- Sits on the upper end of a fixed steel tube in the middle of a robot's turning column. It guides the cable conduit and shelters the seal round the tube.
- The datum is the tube's upper end.
- Tube: 72 mm bore, 80 mm outside.
- Round it turns a cast ring wall, 112 mm across outside, whose top is 2 mm below the datum. The seal lies inside this wall, 8 mm below the datum, under grease.
- A corrugated conduit 34.5 mm across hangs through the tube. It turns ±185° with the column at up to 112°/s and may lean on the cap.
- Dust and dropped screws collect on the deck outside the wall.
- No tools should be needed to hold the cap in place.
- Yearly need: 500.

The conduit rubs here at every turn of the robot, so the cap is acetal, which slides dry and spares the conduit. Its 64 mm bore leaves the conduit loose, and the upper rim is rounded to 8 mm so that the corrugations don't catch when it leans over.

A flange 116 mm across roofs the ring wall and overhangs it by 2 mm. Dirt would have to climb up and inward to reach the seal. The flange rests on the tube's end, so the turning wall passes 2 mm beneath it without touching.

The spigot is 16 mm long and 72.2 mm across, 0.2 mm over the tube's bore. That squeezes the plastic by under 0.3 % and holds the cap without screws. A taper on its last 2 mm starts it straight. The cap is turned from both sides, which needs no mould at this number.

The model, in OpenSCAD:

```openscad
// A1 tube cap.

$fn = 192;

LEAD_IN = 0.5;
KERB_R = 56;

tube = 72;
bore = 64;
flange = 2 * KERB_R + 4;
thick = 8;
long = 16;
press = 0.2;
r = (tube + press) / 2;

module bush_section() {
    polygon(concat(
        [
            [bore / 2 + 1, -long],
            [r - LEAD_IN, -long],
            [r, 2 - long],
            [r, 0],
            [flange / 2, 0],
            [flange / 2, thick - 1],
            [flange / 2 - 1, thick]
        ],
        // rounded mouth of the bore
        [for (a = [90:3:180]) [bore / 2 + thick + thick * cos(a), thick * sin(a)]],
        [[bore / 2, 1 - long]]
    ));
}

rotate_extrude() bush_section();
```
